A robotic mower's battery sits in a bay that opens through the chassis floor. This part closes the bay, holds the pack up and keeps out hose water (IP45). Datum: centre of the opening on the floor's underside, z up; x along the mower.

- Opening: 75.7 × 119.7 mm (x × y).
- Four 4.2 mm thread-forming screws enter the floor from below at x ±47.5, y ±42.
- Foam gasket against the floor: 86 × 130 outside, 76 × 120 inside, 3 mm thick, to be squeezed to 2 mm.
- Battery: 1 kg, underside at z +6. A foam pad under it, 40 × 70 × 6 mm, is to be squeezed to 4 mm.
- Reach no lower than z −14, the height of the skirt's hem ahead of the wheels.
- A dealer removes it a few times in the mower's life.
- 10,000 a year.

Two foams push this plate down between only four screws, so flatness decides the shape. It is injection moulded in PP-GF30: a 3 mm plate, 111 × 136 mm, with a rim 4 mm deep and six cross ribs underneath. Its lowest edge lies at z −9.

The middle rises to z +2. That leaves 4 mm under the battery, which is the squeezed height of the pad. The raised part also finds the opening, with about 0.7 mm of play on each side, so the screws line up while the hatch is held overhead.

Around each screw a small boss stands 2 mm above the sealing face and meets the floor. The bosses set the gasket's squeeze, however hard the screws are driven. They lie just outside the gasket, so the screw holes need no seals of their own. The raised middle is hollow below, which keeps the wall even and avoids sink marks.

The model, in FreeCAD:

```python
"""Battery hatch, where it sits in the mower: the origin lies on the ground under the middle of the drive axle.
The brief's datum is at (-14, 0, 60) here."""

import math
import FreeCAD as App
import Part
from FreeCAD import Vector

WALL = 3
RIB = 1.6  # at its tip
DRAFT = 0.6  # ribs, bosses and pockets
BOSS = 8.6
CLEAR = 4.8
REAR_FLOOR = 60
BATTERY = (72, 116, 60)
BATTERY_X = -14
BAY = [(BATTERY_X + side * (BATTERY[0] / 2 + 0.6), BATTERY[1] / 2 + 0.6) for side in (-1, 1)]
HATCH_RISE = 62
HATCH_SCREWS, HATCH_RIB = [(BATTERY_X + dx, y) for dx in (47.5, -47.5) for y in (42, -42)], 4
SEAL_FOAM_SET = 2


def grown(height, draft):
    return abs(height) * math.tan(math.radians(draft))


def peg(d, root, tip, draft=DRAFT):
    """A round boss, or a core pin, along z: d across at its tip, and wider toward its root."""
    place, way = Vector(0, 0, root), Vector(0, 0, tip - root)
    if not draft:
        return Part.makeCylinder(d / 2, abs(tip - root), place, way)
    return Part.makeCone(d / 2 + grown(tip - root, draft), d / 2, abs(tip - root), place, way)


def rod(d, start, end):
    return peg(d, start, end, 0)


def rounded(points, radius):
    """A closed outline through the corners of a rectangle, which take one radius."""
    turns = []
    for k, corner in enumerate(points):
        back = (points[k - 1] - corner).normalize()
        on = (points[(k + 1) % len(points)] - corner).normalize()
        turns.append([corner + back * radius,
                      corner + (back + on) * (radius * (1 - math.sqrt(0.5))),
                      corner + on * radius])
    edges = []
    for turn, following in zip(turns, turns[1:] + turns[:1]):
        edges.append(Part.Arc(*turn).toShape())
        edges.append(Part.makeLine(turn[-1], following[0]))
    return Part.Wire(edges)


def pad(x0, x1, y0, y1, root, tip, draft=DRAFT):
    """A block, rib or pocket along z: these sizes at its tip, and wider toward its root."""
    def level(z, more):
        points = [Vector(x0 - more, y0 - more, z), Vector(x1 + more, y0 - more, z),
                  Vector(x1 + more, y1 + more, z), Vector(x0 - more, y1 + more, z)]
        return Part.makePolygon(points + points[:1])
    return Part.makeLoft([level(root, grown(tip - root, draft)), level(tip, 0)], True, True)


def contour(half, radius, more, z):
    """A symmetric outline with round corners, grown by so much, at a height."""
    (x0, y), (x1, _) = half
    return rounded([Vector(x0 - more, y + more, z), Vector(x1 + more, y + more, z),
                    Vector(x1 + more, -y - more, z), Vector(x0 - more, -y - more, z)], radius + more)


def tray(half, radius, more, at, start, end, slope=0):
    """A prism on such an outline: grown by `more` at the height `at`, and widening upward at `slope` degrees."""
    return Part.makeLoft([contour(half, radius, more + (z - at) * math.tan(math.radians(slope)), z)
                          for z in (start, end)], True, True)


HATCH_REACH = HATCH_SCREWS[0][0] - BATTERY_X + 8
HATCH = [(BATTERY_X + side * HATCH_REACH, BATTERY[1] / 2 + 10) for side in (-1, 1)]
HATCH_Z = REAR_FLOOR - SEAL_FOAM_SET


def make_battery_hatch():
    hatch = tray(HATCH, 8, 0, HATCH_Z, HATCH_Z - WALL - HATCH_RIB, HATCH_Z, 1)
    hatch = hatch.cut(tray(HATCH, 8, -2.6, HATCH_Z, HATCH_Z - WALL - HATCH_RIB, HATCH_Z - WALL, -1))
    # the raised middle that locates it and carries the pad
    hatch = hatch.fuse(tray(BAY, 3, 0.6, HATCH_Z, HATCH_Z - 1, HATCH_RISE, -3)).removeSplitter()
    hatch = hatch.cut(tray(BAY, 3, 0.6 - 2.4, HATCH_Z, HATCH_Z - WALL, HATCH_RISE - WALL, -3))
    # Ribs keep it flat against gasket and pad
    for y in (-50, -34, -12, 12, 34, 50):
        ribs = [pad(BATTERY_X - reach, BATTERY_X + reach, y - RIB / 2, y + RIB / 2, root, HATCH_Z - WALL - HATCH_RIB)
                for reach, root in ((HATCH_REACH - 1.5, HATCH_Z - WALL + 1),
                                    (BATTERY[0] / 2 - 1, HATCH_RISE - WALL + 1))]
        hatch = hatch.multiFuse(ribs).removeSplitter()
    for x, y in HATCH_SCREWS:
        hatch = hatch.fuse(peg(BOSS - 1, HATCH_Z - 1, REAR_FLOOR).translated(Vector(x, y, 0)))
        hatch = hatch.cut(rod(CLEAR, HATCH_Z - WALL, REAR_FLOOR).translated(Vector(x, y, 0)))
    return hatch.removeSplitter()


result = make_battery_hatch()
Part.show(result)
```
